This half of a toy dart launcher faces the robot's right forearm. Datum: barrel axis, level with the rear mounting socket; "front" is toward the muzzle. The halves meet on the barrel axis.

- The forearm's face is 9.5 away round the rear socket and 13.7 at the front one. These two sockets, 4 mm and 3.9 mm at the mouth, lie 6.5 below the barrel, at 0 and 18 front. The rear one narrows to 3.5 at 15 from the axis. The launcher should pull off at about 3 N and not turn.
- The outer half has 4.4 bosses, 0.8 proud, 8.4 below the barrel, 10 front and 17 back, for 2.3 screws from your side.
- The dart is 6.4 across; the muzzle is 64 front.
- An 8 mm plunger slides from 9.1 back to 1.7 back and must stop there. Its spring pushes 6.5 N on a seat 20.1 back.
- A trigger, 8 × 14, presses in 2 mm from above, 1 front, with a 2.4 thick catch. Its 3.4 spring seats 11 below.

100,000 a year.

Everything that moves lies on or across the barrel's axis, so both halves can be plain open shells. I mould this one in ABS with ribs that do the guiding.

The bore is 6.9 mm, which gives the dart 0.25 mm all round. Further back, ribs stand 4.25 mm from the axis and guide the plunger. The bore through the trigger's guide block is only 6.9 mm, so the 8 mm plunger stops there and stays captive. A slot in the same block guides the catch, and a rib below seats the trigger's spring.

A pad rests on the forearm 9.5 mm from the axis. Two tapered pegs, 3.8 mm at the pad's level, enter the sockets. The rear one has a 1 mm slit, and its two prongs are squeezed where the socket narrows. The front one is solid and ribbed at its root, and only stops turning.

The screw wells are on this side, hidden against the arm.

The pad starts 6 mm from the axis and the peg's ribs 5 mm, so that both run into the shell over its bevelled lower edge. Started at 7 and 6 mm, the pad would overhang that edge by 0.1 mm and a rib of the front peg by 0.5 mm, and these two small undercuts would catch in the mould.

CAD program (CadQuery, mm):

```python
"""Launcher inner. The barrel's axis is z, with the muzzle toward -z; +x is toward the forearm and +y is down. The brief's datum lies at z = -48."""

import math
import cadquery as cq

WALL = 1.8  # of all shells
LEAN = math.tan(math.radians(1.5))  # draft of sculpted faces
TAPER = math.tan(math.radians(0.75))  # draft of bosses, ribs and bores
CLEAR_D = 2.6
BOSS_D = 4.4
WELL_D, WELL_WALL, WELL_FLOOR = 4.8, 1.1, 1.6  # the tube down which a shell screw goes
SPIGOT = 0.8  # how far a boss enters its well's floor
FIT = 0.1  # play of a located moulding, each side
RUN = 0.25  # play of a running moulding
ELBOW = (0, -48)  # y, z from the shoulder, along the arm
ELBOW_DISC_X = 18.5
SOCKETS = [ELBOW, (0, -66)]
SOCKET_D = 4
PEG_TIPS = (11, 9.2)
PEG_SLIT = (1, 16)
PEG_FOOT_X, PEG_GUSSET = 14.9, (4.4, 0.7)  # ribs carry the front peg up to the forearm's face: half their width and thickness
LAUNCHER_AT = (28, -6.5)  # the barrel, in the arm
RECEIVER = [(-71, -8.4), (-66.6, -8.8), (-64, -6.6), (-40, -6.6), (-36, -8), (-26, -7.4)]  # z, front
RECEIVER_HIGH, RECEIVER_BACK = 7.4, 13
GUN_BARREL = [(11, -112), (13.4, -110.6), (13.4, -108.6), (12.6, -108), (12.6, -95), (15.6, -93.6), (15.6, -76), (14.4, -75), (14.4, -73.6), (13.6, -73), (14.4, -72.4), (14.4, -68)]
GUN_FLUTES, GUN_FLUTE, GUN_FLUTE_FLOOR = ((-5.6, 1.2), (-2, 1.6), (2, 1.6), (5.6, 1.2)), (-87.5, 7), 14.4  # y and width of each; z and length; diameter
GUN_VENT = (0.6, (-104, -96.6))  # a slot along the seam of the front barrel: half width, z
GUN_RIBS, GUN_RIB_T = [((-5.6, -2.8), (-70, -58.6)), ((-5.6, -2.8), (-39.4, -34))], 0.6  # y, z
STOCK_Y, STOCK = 4.6, [(15.6, -28), (15.6, -25), (14.6, -24.4), (14.6, -16), (15.6, -15.4), (15.6, -14), (12.6, -12.4)]
UNDER_RAIL = (2.6, (-84, -72), 10.4)  # half width, z, height
GUN_SCREWS = [(8.4, -58), (8.4, -31)]
BORE_D, BORE_END, BORE_RIBS = 6.9, -27.9, (-66, -92)
TRIGGER_Z = -49
TRIGGER_W = 8
TRIGGER_L = 14
TRIGGER_T, TRIGGER_WELL, TRIGGER_STOP, TRIGGER_SEAT = 2.4, -6.6, 5, 11
PLUNGER_D = 8
CATCH_GUIDE = 2.6


def front(s):
    """The receiver's front at station s."""
    s = min(max(s, RECEIVER[0][0]), RECEIVER[-1][0])
    for (z0, f0), (z1, f1) in zip(RECEIVER, RECEIVER[1:]):
        if s <= z1:
            return f0 + (f1 - f0) * (s - z0) / (z1 - z0)


def receiver(wall=0.0):
    """Half the receiver with its draft; with a wall, the room inside it (a negative wall grows it). It reaches a little past its seam."""
    first, last = RECEIVER[0][0], RECEIVER[-1][0]
    middle, under = (first + last) / 2, 0.3 + 0.1 * (wall + 4)

    def walled(s):
        reach = []
        for k in range(-12, 13):
            angle = k * math.pi / 24
            u = s + wall * math.sin(angle)
            if first - 1e-6 <= u <= last + 1e-6:
                d = abs(wall) * math.cos(angle)
                reach.append([e - d if wall > 0 else e + d for e in (-front(u), RECEIVER_BACK, RECEIVER_HIGH)])
        return [min(side) if wall > 0 else max(side) for side in zip(*reach)]

    inset = wall if wall > 0 else 0.8 * wall
    start, end = first + inset, last - inset
    stations = [start, *(z for z, _ in RECEIVER if start + 0.5 < z < end - 0.5), end]
    sections = []
    for s in stations:
        f = front(s)
        a, b, c = walled(s)
        steep = math.hypot(1, (front(s + 1) - front(s - 1)) / 2)
        outline = [(f, 0), (f + 0.2, 2.6), (-3.4, RECEIVER_HIGH), (9.6, RECEIVER_HIGH), (12.8, 3), (RECEIVER_BACK, 0)]
        points = []
        for v, w in outline:
            w = w * c / RECEIVER_HIGH if w > 0 else -under
            lean = steep * LEAN * w
            y = -a + lean + (v - f) / (RECEIVER_BACK - f) * (a + b - 2 * lean)
            points.append(cq.Vector(w, y, s - (s - middle) * 2 * LEAN * w / (last - first)))
        edges = [cq.Edge.makeBezier([p, q]) for p, q in zip(points, [*points[1:], points[0]])]
        sections.append(cq.Wire.assembleEdges(edges))
    return cq.Workplane(obj=cq.Solid.makeLoft(sections, True))


def prism(y, z, start, end, draft=0.0):
    """A rectangle, from (low, high) pairs, drawn from start to end along x, narrowing by draft (a slope)."""
    plane = cq.Plane(
        origin=(start, (y[0] + y[1]) / 2, (z[0] + z[1]) / 2),
        xDir=(0, 1, 0),
        normal=(1 if end > start else -1, 0, 0),
    )
    return cq.Workplane(plane).rect(y[1] - y[0], z[1] - z[0]).extrude(abs(end - start), taper=math.degrees(math.atan(draft)))


def rib(y, z, tip, root):
    """A drafted rib or pocket, whose size is given at its tip."""
    grow = TAPER * abs(root - tip)
    return prism((y[0] - grow, y[1] + grow), (z[0] - grow, z[1] + grow), root, tip, TAPER)


def turned(axis, at, profile):
    """A round solid about "x" or "z" through at; the profile is (diameter, level)."""
    if axis == "x":
        plane = cq.Plane(origin=(0, *at), xDir=(0, 1, 0), normal=(0, 0, -1))
    else:
        plane = cq.Plane(origin=(*at, 0), xDir=(-1, 1, 0), normal=(1, 1, 0))
    points = [(0, profile[0][1])] if profile[0][0] else []
    points += [(d / 2, level) for d, level in profile]
    if profile[-1][0]:
        points.append((0, profile[-1][1]))
    return cq.Workplane(plane).polyline(points).close().revolve(360, (0, 0, 0), (0, 1, 0))


def well_tube(at):
    tip, root, d = -2, 43, WELL_D + 2 * WELL_WALL
    return turned("x", at, [(d, tip), (d + 2 * TAPER * (root - tip), root)])


def well(at):
    """What is hollow in a well: the seat for the boss, the screw's hole and the way in for its head."""
    floor = SPIGOT + WELL_FLOOR
    return turned("x", at, [
        (BOSS_D + 2 * FIT + 0.3, -1),
        (BOSS_D + 2 * FIT + 0.3, 0),
        (BOSS_D + 2 * FIT, 0.3),
        (BOSS_D + 2 * FIT, SPIGOT),
        (CLEAR_D, SPIGOT),
        (CLEAR_D, floor),
        (WELL_D, floor),
        (WELL_D + 2 * TAPER * 45, floor + 45),
    ])


def socket_d(x):
    """The diameter of a tapered socket, at x from the arm's middle."""
    return SOCKET_D - 2 * TAPER * (ELBOW_DISC_X - x)


def socket_pegs():
    """The pegs for the forearm's sockets: the first is split and springs, the second only stops turning."""
    arm_x, arm_y = LAUNCHER_AT
    root = arm_x - 5
    pegs = []
    for (y, z), tip in zip(SOCKETS, PEG_TIPS):
        profile = [(socket_d(tip) - 0.9, tip), *((socket_d(x) - 2 * FIT, x) for x in (tip + 0.5, root))]
        pegs.append(turned("x", (y - arm_y, z), [(d, arm_x - x) for d, x in profile]))
    y, z, half = SOCKETS[0][0] - arm_y, SOCKETS[0][1], PEG_SLIT[0] / 2
    slit = rib((y - SOCKET_D, y + SOCKET_D), (z - half, z + half), arm_x - PEG_SLIT[1], arm_x - PEG_TIPS[0] + 1)
    split, stop = pegs[0].cut(slit), pegs[1]
    y, z = SOCKETS[1][0] - arm_y, SOCKETS[1][1]
    wide, half = PEG_GUSSET
    for u, v in ((wide, half), (half, wide - 0.8)):
        stop = stop.union(rib((y - u, y + u), (z - v, z + v), arm_x - PEG_FOOT_X, arm_x - root))
    return [split, stop]


# the outside
shell = (
    receiver()
    .union(turned("z", (0, 0), GUN_BARREL))
    .union(turned("z", (0, STOCK_Y), [*STOCK, (0, STOCK[-1][1] + 0.2)]))
)
grown = receiver(-GUN_RIB_T)
for y, z in GUN_RIBS:
    shell = shell.union(grown.intersect(prism(y, z, -3, 60)))

flute_floor = turned("z", (0, 0), [(GUN_FLUTE_FLOOR, -100), (GUN_FLUTE_FLOOR, -70)])
for y, wide in GUN_FLUTES:
    flute = cq.Workplane("YZ", origin=(-0.2, y, GUN_FLUTE[0])).slot2D(GUN_FLUTE[1], wide, 90).extrude(60.2)
    shell = shell.cut(flute.cut(flute_floor))

# the trigger's surround
tub_d, tub_h = TRIGGER_W + 4, -3.4 - (TRIGGER_WELL - 2.2)
tub_end_d = tub_d - 2 * 0.08 * tub_h
shell = shell.union(
    cq.Workplane("XZ", origin=(0, -3.4, TRIGGER_Z))
    .slot2D(TRIGGER_L - TRIGGER_W + tub_d, tub_d, 90)
    .workplane(offset=tub_h)
    .slot2D(TRIGGER_L - TRIGGER_W + tub_end_d, tub_end_d, 90)
    .loft(ruled=True)
)

half, z, high = UNDER_RAIL
shell = shell.union(prism((-half, half), z, 6, high, 0.2))
mount = LAUNCHER_AT[0] - ELBOW_DISC_X
shell = shell.union(prism((-LAUNCHER_AT[1] - 3.4, -LAUNCHER_AT[1] + 3.4), (ELBOW[1] - 7.5, ELBOW[1] + 7.5), 6, mount, LEAN))  # pad and pegs start low enough to run into the shell's bevelled edge
for peg in socket_pegs():
    shell = shell.union(peg)

# all that lies on the far side of the seam
shell = shell.cut(cq.Workplane("XY").box(100, 800, 800).translate((-50, 0, 0)))

# what stands in the room
keep = [well_tube(at) for at in GUN_SCREWS]
keep += [rib((-9, 5.4), (z - 0.6, z + 0.6), -2, 12) for z in BORE_RIBS]
keep.append(rib((-9, TRIGGER_STOP - 0.06), (TRIGGER_Z - CATCH_GUIDE, TRIGGER_Z + CATCH_GUIDE), -2, 12))
run, guide = (TRIGGER_Z + CATCH_GUIDE - 0.05, BORE_END + 1), PLUNGER_D / 2 + RUN
keep += [rib((-9, -guide), run, -2, 12), rib((guide, guide + 1), run, -2, 12), rib((-0.6, 0.6), run, guide, 12)]  # the plunger's guide
keep.append(rib((-9, TRIGGER_WELL + 1.4), (TRIGGER_Z - TRIGGER_L / 2 - 1.4, TRIGGER_Z + TRIGGER_L / 2 + 1.4), -2, 12))
keep.append(rib((TRIGGER_SEAT + 0.04, 14), (TRIGGER_Z - 2.2, TRIGGER_Z + 2.2), -2, 12))

# the room
barrel_room = [(8.8, -106), (8.8, -93), (12, -91.4), (12, -77.6), (10.6, -76.4), (10.6, -67)]
stock_room = [
    (0, STOCK[0][1] + 2),
    (STOCK[2][0] - 2 * WALL, STOCK[0][1] + 3.6),
    (STOCK[2][0] - 2 * WALL, STOCK[-1][1] - WALL - 1),
    (0, STOCK[-1][1] - WALL),
]
room = (
    receiver(WALL)
    .union(turned("z", (0, 0), barrel_room))
    .union(turned("z", (0, STOCK_Y), stock_room))
)
for part in keep:
    room = room.cut(part)
shell = shell.cut(room)

# the bore
shell = shell.cut(turned("z", (0, 0), [(BORE_D, -113), (BORE_D, BORE_END)]))

# the well of the trigger's button and the slot of its catch
shell = shell.cut(
    cq.Workplane("XZ", origin=(0, TRIGGER_WELL, TRIGGER_Z))
    .slot2D(TRIGGER_L + 0.5, TRIGGER_W + 0.5, 90)
    .extrude(TRIGGER_WELL + 15)
)
half = TRIGGER_T / 2 + 0.15
shell = shell.cut(prism((-9, TRIGGER_STOP + 1), (TRIGGER_Z - half - 0.08, TRIGGER_Z + half + 0.08), -2, BORE_D / 2 + 1.6, TAPER))

for at in GUN_SCREWS:
    shell = shell.cut(well(at))
shell = shell.cut(prism((-9, -2), GUN_VENT[1], -2, GUN_VENT[0], TAPER))

result = shell
```
